A small front wheel on a floor robot needs an axle that stays in its fork for life.
- At the axle the fork's two plastic cheeks are 2.3 mm thick. Their inner faces are 22.8 mm apart and their outer faces 27.4 mm. Both have a 2.96 mm hole.
- The wheel between them is 22 mm wide, with a bore of 3.2 mm at its ends, and must turn freely.
- Worst load: the robot's whole 32 N on this wheel.
- The fork swivels inside a dome, so nothing may stand more than 19 mm from the wheel's middle along the axle.
- Wet floors, hair and grit.
- Needed: 50,000 a year.

At 50,000 a year a plain pin with a head is a one-blow cold-heading job in C10C steel, zinc plated against wet floors. Turning would waste bar for the same shape.

The shank is 3 mm. That leaves 0.2 mm of play in the wheel and a light press in the 2.96 mm holes, and a knurl under the head keeps the pin from turning or creeping out. A smooth pin has only the 0.04 mm press to hold it; the knurl is 0.19 mm wider than its hole, and its ridges bite into the plastic. It is straight, with 30 ridges, rolled on after heading, 3.15 mm across its ridges and 2 mm long from the head, so that it ends inside the 2.3 mm cheek and clear of the wheel. Even if all 32 N acted in the middle of a 25 mm span, bending would be 32 x 25 / 4 / 2.65 = 75 MPa, far below what this steel takes.

The shank is 27.6 mm long and ends about flush with the far cheek. A 5 mm head, 1 mm thick, stops it on the near side, 14.8 mm from the middle. The tip is tapered so that it finds the second hole.

The part in CadQuery (millimetres):

```python
"""Caster pin, knurled under its head, where the fork grips it."""

import math

import cadquery as cq

CASTER_PIN_D, CASTER_PIN_HALF = 3, 13.8
KNURL_D, KNURL_LENGTH, KNURL_RIDGES = 3.15, 2, 30  # across the ridges; it ends inside the fork's cheek


def knurl(z0, z1):
    """Straight ridges; rolling raises them as far above the shank as it sinks the grooves between them."""
    rise = (KNURL_D - CASTER_PIN_D) / 2
    corners = []
    for k in range(KNURL_RIDGES):
        for turn, way in ((0, 1), (0.5, -1)):
            angle = math.radians((k + turn) * 360 / KNURL_RIDGES)
            radius = CASTER_PIN_D / 2 + way * rise
            corners.append((radius * math.cos(angle), radius * math.sin(angle)))
    return cq.Workplane("XY", origin=(0, 0, z0)).polyline(corners).close().extrude(z1 - z0)


r, half = CASTER_PIN_D / 2, CASTER_PIN_HALF
low = half - KNURL_LENGTH

shank = (
    cq.Workplane("XZ")
    .polyline([(0, -half), (r - 0.3, -half), (r, 0.5 - half), (r, low), (0, low)])
    .close()
    .revolve(360, (0, 0), (0, 1))
)
head = (
    cq.Workplane("XY", origin=(0, 0, half))
    .circle(2.5)
    .extrude(1)
    .faces(">Z")
    .edges()
    .fillet(0.3)
)
caster_pin = shank.union(knurl(low, half)).union(head)

result = caster_pin
```
